- Carries a robot's tilting tool head between two cheeks, and the gears and belts that drive it. 800 a year.
- Datum: tilt axis at x = 0, x toward the elbow, y along the tilt axis.
- Rear: a driven ring at x = 222, spigot 40 mm, ten M5 on a 126 circle.
- Each cheek: a bearing unit, body 82, flange 100 seated at y = ±53, twelve M4 on a 91 circle.
- Cross-shaft cartridges at x = 177.5: 35 mm, seated at y = ±51, three M3 on a 42.5 circle.
- Input shaft bearing on the x axis: 22 × 7, from x = 144.5.
- The head is 92 wide and swings ±135°. Just past each end it presses a buffer at x = 132, 60 wide and 72 high.
- Belts run from x = 0 to 177.5 on 44 mm pulleys, y = ±58.5 to ±73.5, and must be fitted from outside.
- Inside each belt a tension roller on an M6 screw in the cheek, at x = 68, z = 9.1 on the +y side and −9.1 on the other.
- Zeroing gauge: M8 through the −y cheek at x = 38, z = 73, onto a notch in the head.
- Peak torque 137 N m about roll and tilt. Coolant spray.

The body has to hold three shaft lines true to each other and leave a fork open at the front. That calls for one piece with deep hollows. At 800 a year I sand cast it in A356 round four cores, have it treated to T6, and mill the seats.

The fork is 96 mm wide, which leaves the head 2 mm a side. The cheeks are 12 mm thick and end at y = ±60, so the belts go on from outside and separate covers can close over them. At 137 N m each M4 on the 91 circle takes 137 / 0.0455 / 12 = 250 N.

The fork's floor lies at x = 132. Behind the buffer 15 mm of metal remains to the pockets and 10.5 mm to the input shaft's bore. Above and below the buffer it falls back, so the head meets only the buffer. Pockets above and below a 58 mm high middle block save weight; the block holds the gear room and the cartridge bores.

The model, in FreeCAD:

```python
"""Wrist body."""

import math
import FreeCAD as App
import Part
from FreeCAD import Vector


def place(origin, x, z):
    return App.Placement(Vector(*origin), App.Rotation(x, z.cross(x), z, "ZXY"))


def on_x(x, y=0, z=0, way=1):
    """A place whose z axis points along x; on_y and on_z likewise."""
    return place((x, y, z), Vector(0, 1, 0), Vector(way, 0, 0))


def on_y(y, x=0, z=0, way=1):
    return place((x, y, z), Vector(1, 0, 0), Vector(0, way, 0))


def on_z(z, x=0, y=0, way=1):
    return place((x, y, z), Vector(1, 0, 0), Vector(0, 0, way))


def polar(radius, angle):
    return radius * math.cos(math.radians(angle)), radius * math.sin(math.radians(angle))


def steps(count, start=0):
    return tuple(start + 360 * k / count for k in range(count))


def around(at, circle):
    """The places of a bolt circle, given as (diameter, angles)."""
    return [at * App.Placement(Vector(*polar(circle[0] / 2, angle)), App.Rotation()) for angle in circle[1]]


PITCH = {3: 0.5, 4: 0.7, 5: 0.8, 6: 1, 8: 1.25, 10: 1.5, 12: 1.75, 16: 2}
LEAD_IN = 0.5
DRAFT = 1.5
STOCK = 3
TIGHT_BORE = 0.01
WAVE_5_BODY, WAVE_5_FLANGE, WAVE_5_CASE_CIRCLE = 82, 100, (91, steps(12, 15))
BELT_PITCH = 5
PULLEY_TEETH = 25
MITRE_BACK = 26
BEARING_BORE = {"608": 22 - TIGHT_BORE}
SHIM = 0.5  # DIN 988; the pack behind each mitre gear is chosen from the measured seats, 0.2 to 0.8, and sets the cone's apex within 0.05
GAUGE_THREAD = 8
GREASE_PLUG = (6, 3.8)
WRIST_BELT_TEETH = 96
NOSE_R, WRIST_HALF, WRIST_SEAM, FORK_GAP, FORK_FLOOR, CHEEK, SCOOP_FLOOR = 65, 91, 222, 48, 132, 60, 79
# rows: x, half height, half width, fullness
WRIST_ROWS = [(0, NOSE_R, WRIST_HALF, 4), (60, 66.5, WRIST_HALF, 4), (125, 68.5, 90, 3.6), (178, 71, 84, 2.6), (WRIST_SEAM, 73, 73.5, 2), (WRIST_SEAM + 6, 73, 73, 2)]
CAP_RIM = SCOOP_FLOOR + 0.5
SCOOP_X, SCOOP_R = 215, 78  # the covers end on this arc
CROSS_X = (WRIST_BELT_TEETH - PULLEY_TEETH) * BELT_PITCH / 2
WAVE_5_SEAT = 53
SLEEVE_D = 35
SLEEVE_SEAT = 51
SLEEVE_CIRCLE = (42.5, steps(3))
CAP_D = 50
RING_NOSE = 40
RING_CIRCLE = (126, steps(10))
WRIST_GREASE = [on_z(-65, CROSS_X + x, way=-1) for x in (-11, 11)]  # inlet and outlet of the mitre gears' room
COVER_ANGLES = (100, 180, 260)
COVER_SCREWS = [*(polar(55, angle) for angle in COVER_ANGLES), (118, 53), (118, -53)]
EAR = (38, 73)
BELT_TUNNEL = (58, 74, 47)  # inner side, outer side and height of the belts' way under the scoop
BELT_MOUTH, BELT_MOUTH_X = 56, 128  # the way widens toward the covers, since the tensioners spread the belts
WRIST_GAUGE = on_y(-CHEEK, *EAR, -1)
SIDES = (1, -1)
TENSIONERS = [on_y(side * CHEEK, 68, side * 9.1, side) for side in SIDES]  # inside the wrist belts
PAD_SIZE = (60, 72, 30)
FORK_RELIEF, POCKET_WALL = [(PAD_SIZE[1] / 2, 0), (56, 6), (90, 48)], 15  # rows: height, set-back of the floor

# place, diameter, height, and whether the mouth has a lead-in
WRIST_CUTS = {
    "rear face": (on_x(WRIST_SEAM), 152, 7),
    "ring pilot": (on_x(CROSS_X + 22), RING_NOSE, WRIST_SEAM - CROSS_X - 22, True),
    "front bearing": (on_x(CROSS_X - MITRE_BACK - 7 - SHIM), BEARING_BORE["608"], 9 + SHIM, True),
    "shaft relief": (on_x(CROSS_X - MITRE_BACK - 9), 17, 2 - SHIM)}
for side in SIDES:
    WRIST_CUTS.update({
        f"flange seat {side}": (on_y(side * WAVE_5_SEAT, way=side), WAVE_5_FLANGE + 1, CHEEK - WAVE_5_SEAT),
        f"cheek bore {side}": (on_y(side * (FORK_GAP - 1), way=side), WAVE_5_BODY, WAVE_5_SEAT - FORK_GAP + 1, True),
        f"cap bore {side}": (on_y(side * SLEEVE_SEAT, CROSS_X, way=side), CAP_D, CAP_RIM - SLEEVE_SEAT, True),
        f"sleeve bore {side}": (on_y(side * 15, CROSS_X, way=side), SLEEVE_D, SLEEVE_SEAT - 15, True)})

# places, diameter, depth, whether it goes through, and (diameter, height) of a sink; the blind holes are tapped
WRIST_HOLES = {
    "ring screws": (around(on_x(WRIST_SEAM), RING_CIRCLE), 5, 14, False),
    "flange screws": ([at for s in SIDES for at in around(on_y(s * WAVE_5_SEAT, way=s), WAVE_5_CASE_CIRCLE)], 4, WAVE_5_SEAT - FORK_GAP),
    "sleeve screws": ([at for s in SIDES for at in around(on_y(s * SLEEVE_SEAT, CROSS_X, way=s), SLEEVE_CIRCLE)], 3, 7, False),
    "cover screws": ([on_y(s * CHEEK, *p, s) for s in SIDES for p in COVER_SCREWS], 4, CHEEK - FORK_GAP),
    "tensioner screws": (TENSIONERS, 6, CHEEK - FORK_GAP),
    "grease ports": (WRIST_GREASE, GREASE_PLUG[0], 7, False, (12, 8)),
    "grease ways": (WRIST_GREASE, 4, 43),
    "gauge": ([WRIST_GAUGE], GAUGE_THREAD, CHEEK - FORK_GAP)}


def corners(points):
    """Each corner of a polygon as one point, or as start, middle and end of an arc where a third number gives its radius."""
    found = []
    for before, (x, y, *radius), after in zip([points[-1], *points], points, [*points[1:], points[0]]):
        tip = Vector(x, y, 0)
        if not radius:
            found.append([tip])
            continue
        u, v = ((Vector(p[0], p[1], 0) - tip).normalize() for p in (before, after))
        half = math.acos(u.dot(v)) / 2
        reach, bulge = radius[0] / math.tan(half), radius[0] / math.sin(half) - radius[0]
        found.append([tip + u * reach, tip + (u + v).normalize() * bulge, tip + v * reach])
    return found


def outline(points):
    area = sum(a[0] * b[1] - a[1] * b[0] for a, b in zip(points, [*points[1:], points[0]]))
    found = corners(points if area > 0 else points[::-1])
    edges = []
    for corner, following in zip(found, [*found[1:], found[0]]):
        if len(corner) == 3:
            edges.append(Part.Arc(*corner).toShape())
        edges.append(Part.LineSegment(corner[-1], following[0]).toShape())
    return Part.Face(Part.Wire(edges))


def oblong(length, width, radius):
    """A rectangle with round corners, or a slot where they fill its width."""
    if 2 * radius < width:
        x, y = length / 2, width / 2
        return outline([(-x, -y, radius), (x, -y, radius), (x, y, radius), (-x, y, radius)])
    r, x = width / 2, (length - width) / 2
    edges = [
        Part.LineSegment(Vector(-x, -r, 0), Vector(x, -r, 0)),
        Part.Arc(Vector(x, -r, 0), Vector(x + r, 0, 0), Vector(x, r, 0)),
        Part.LineSegment(Vector(x, r, 0), Vector(-x, r, 0)),
        Part.Arc(Vector(-x, r, 0), Vector(-x - r, 0, 0), Vector(-x, -r, 0))]
    return Part.Face(Part.Wire([edge.toShape() for edge in edges]))


def placed(shape, at):
    return shape.transformed(at.toMatrix())


def turned(profile, at):
    """Revolves a profile of (radius, height) about the z axis of a place."""
    upright = App.Placement(Vector(0, 0, 0), App.Rotation(Vector(1, 0, 0), 90))
    return placed(outline(profile).revolve(Vector(0, 0, 0), Vector(0, 1, 0), 360), at * upright)


def prism(face, start, end, at):
    return placed(face.translated(Vector(0, 0, start)).extrude(Vector(0, 0, end - start)), at)


def pad(length, width, radius, height, at, draft=DRAFT):
    """A drafted boss with round corners; the sizes are those of its root."""
    less = 2 * height * math.tan(math.radians(draft))
    root = oblong(length, width, radius)
    top = oblong(length - less, width - less, radius - less / 2).translated(Vector(0, 0, height))
    return placed(Part.makeLoft([root.OuterWire, top.OuterWire], True, True), at)


def seat(at, d, height, fit=False):
    r = d / 2
    mouth = [(r, height - LEAD_IN), (r + LEAD_IN, height)] if fit else [(r, height)]
    return turned([(0, 0), (r, 0), *mouth, (0, height)], at)


def drilled(places, d, depth, through=True, sink=None):
    r = d / 2
    mouth = [(0, sink[1]), (sink[0] / 2, sink[1]), (sink[0] / 2, 0)] if sink else [(0, 0)]
    if through:
        end = [(0, -depth)]
    else:
        # the drill's full diameter goes past the thread
        core, deep = round(d - PITCH[d] + 0.01, 1) / 2, depth + 1.7 * PITCH[d]
        end = [(core, -depth), (core, -deep), (0, -deep - 0.6 * core)]
    return [turned([*mouth, (r, 0), (r, -depth), *end], at) for at in places]


def spline(points, first, last):
    """The cubic spline through evenly timed points with the given speeds at its ends."""
    count = len(points)
    poles = [points[0], points[0] + first * (1 / 3), *points[1:-1], points[-1] - last * (1 / 3), points[-1]]
    for _ in range(60):
        for k in range(2, count):
            a, b = 3 if k == 2 else 2, 3 if k == count - 1 else 2
            poles[k] = (points[k - 1] * 12 - poles[k - 1] * a - poles[k + 1] * b) * (1 / (12 - a - b))
    curve = Part.BSplineCurve()
    curve.buildFromPolesMultsKnots(poles, [4] + [1] * (count - 2) + [4], [float(k) for k in range(count)], False, 3)
    return curve.toShape()


def section(x, high, wide, fullness):
    """A smooth outline across x, widest at y = 0 and drafted to both sides; fullness 2 is an ellipse, 6 nearly square."""
    edges = []
    lean = min(math.tan(math.radians(DRAFT)) * wide, 0.6 * high)
    turns = [k * math.pi / 400 for k in range(401)]
    rise = [abs(math.sin(t)) ** (2 / fullness) if 0 < k < 400 else 0 for k, t in enumerate(turns)]
    for side in SIDES:
        fine = [Vector(x, -side * wide * r, (high - lean * r) * math.copysign(abs(math.cos(t)) ** (2 / fullness), math.cos(t))) for t, r in zip(turns, rise)]
        run = [0]
        for a, b in zip(fine, fine[1:]):
            run.append(run[-1] + (b - a).Length)
        points = [fine[0]]
        for k in range(1, 12):
            s = run[-1] * k / 12
            i = max(j for j in range(400) if run[j] <= s)
            points.append(fine[i] + (fine[i + 1] - fine[i]) * ((s - run[i]) / (run[i + 1] - run[i])))
        points.append(fine[-1])
        ways = [Vector(0, -way * side * wide, -lean).normalize() * (run[-1] / 12) for way in (1, -1)]
        edges.append(spline(points, *ways))
    return Part.Wire(edges)


def sculpted(rows, count=16):
    """A loft through rows, evened out along curves that never overshoot them."""
    gaps = [math.hypot(b[0] - a[0], max(abs(v - u) for u, v in zip(a[1:3], b[1:3]))) for a, b in zip(rows, rows[1:])]
    rates = [[(v - u) / h for u, v in zip(a, b)] for a, b, h in zip(rows, rows[1:], gaps)]
    slopes = [rates[0], *([2 * p * q / (p + q) if p * q > 0 else 0 for p, q in zip(a, b)] for a, b in zip(rates, rates[1:])), rates[-1]]
    wires = []
    for i in range(count):
        s, k = i * sum(gaps) / (count - 1), 0
        while k < len(gaps) - 1 and s > gaps[k]:
            s, k = s - gaps[k], k + 1
        t, h = s / gaps[k], gaps[k]
        wires.append(section(*[(1 + 2 * t) * (1 - t) ** 2 * a + t * (1 - t) ** 2 * h * p + t * t * (3 - 2 * t) * b + t * t * (t - 1) * h * q
                               for a, b, p, q in zip(rows[k], rows[k + 1], slopes[k], slopes[k + 1])]))
    return Part.makeLoft(wires, True, False, False, 8)


def wrist_form():
    """The outer shape that the fork and its two covers share."""
    nose = [(-x, high, WRIST_HALF * (1 - (x / NOSE_R) ** 4) ** 0.25, 3 + high / NOSE_R) for x, high in (polar(NOSE_R, a) for a in (6, 14, 24, 36, 50, 68))]
    form = sculpted(nose + WRIST_ROWS, 34)
    for side in SIDES:
        form = form.cut(turned([(0, 0), (SCOOP_R - 8, 0), (SCOOP_R + 6, 16), (0, 16)], on_y(side * SCOOP_FLOOR, SCOOP_X, way=side)))
    return form


def cover_zone(start, radius, side):
    """All that lies outside a cheek and ahead of the covers' rear arc."""
    zone = Part.makeBox(300, 100 - start, 200, Vector(-100, start if side > 0 else -100, -100))
    return zone.cut(turned([(0, start), (radius[0], start), (radius[1], 100), (0, 100)], on_y(0, SCOOP_X, way=side)))


def wrist_skin():
    skin = wrist_form()
    for side in SIDES:
        skin = skin.cut(cover_zone(CHEEK + STOCK, (SCOOP_R + 3, SCOOP_R + 1), side))
        # rim round the end cap
        skin = skin.fuse(turned([(0, CHEEK), (CAP_D / 2 + 7, CHEEK), (CAP_D / 2 + 5, CAP_RIM), (0, CAP_RIM)], on_y(0, CROSS_X, way=side)))
    return skin.fuse(pad(28, 44, 13.5, CHEEK + 2, on_y(0, EAR[0], EAR[1] - 9, -1)))


def wrist_rooms():
    """The gap of the fork, the gear room with the lightening pockets above and below it, and the belts' ways."""
    levels = sorted((side * z, FORK_FLOOR + back) for side in SIDES for z, back in FORK_RELIEF)
    gap = Part.makeLoft([outline([(-75, -FORK_GAP), (x, -FORK_GAP, 8), (x, FORK_GAP, 8), (-75, FORK_GAP)]).translated(Vector(0, 0, z)).OuterWire
                         for z, x in levels], True, True)

    start, end = FORK_FLOOR + POCKET_WALL, WRIST_SEAM + 7
    pockets = placed(Part.makeCylinder(56, end - start, Vector(0, 0, start)), on_x(0))
    pockets = pockets.cut(Part.makeBox(end - FORK_FLOOR + 1, 120, 58, Vector(FORK_FLOOR, -60, -29)))
    pockets = pockets.makeFillet(5, [e for e in pockets.Edges if abs(abs(e.CenterOfMass.z) - 29) < 0.1 and e.BoundBox.XLength > 50])
    pockets = pockets.cut(prism(oblong(44, 20, 10), -60, 0, on_z(0, CROSS_X)))  # post round the grease ways
    gears = turned([(0, CROSS_X - 24), (21, CROSS_X - 24, 4), (24, CROSS_X - 16), (24, CROSS_X + 18), (17, CROSS_X + 23), (17, end), (0, end)], on_x(0))

    mouth = outline([(BELT_MOUTH_X, -BELT_MOUTH / 2, 3), (CROSS_X, -BELT_TUNNEL[2] / 2), (CROSS_X, BELT_TUNNEL[2] / 2), (BELT_MOUTH_X, BELT_MOUTH / 2, 3)])
    way = oblong(72 + BELT_TUNNEL[2], BELT_TUNNEL[2], BELT_TUNNEL[2] / 2).translated(Vector(CROSS_X - 36, 0, 0))
    belts = []
    for side in SIDES:
        at = on_y(0, way=side)
        belts.append(prism(way, *BELT_TUNNEL[:2], at).fuse(prism(mouth, *BELT_TUNNEL[:2], at)).removeSplitter())
    return [gap, pockets, gears, *belts]


body = wrist_skin()
for room in wrist_rooms():
    body = body.cut(room)
for side in SIDES:
    body = body.cut(cover_zone(CHEEK, (SCOOP_R, SCOOP_R), side))
for cut in WRIST_CUTS.values():
    body = body.cut(seat(*cut))
for group in WRIST_HOLES.values():
    body = body.cut(drilled(*group))

result = body.removeSplitter()
Part.show(result)
```
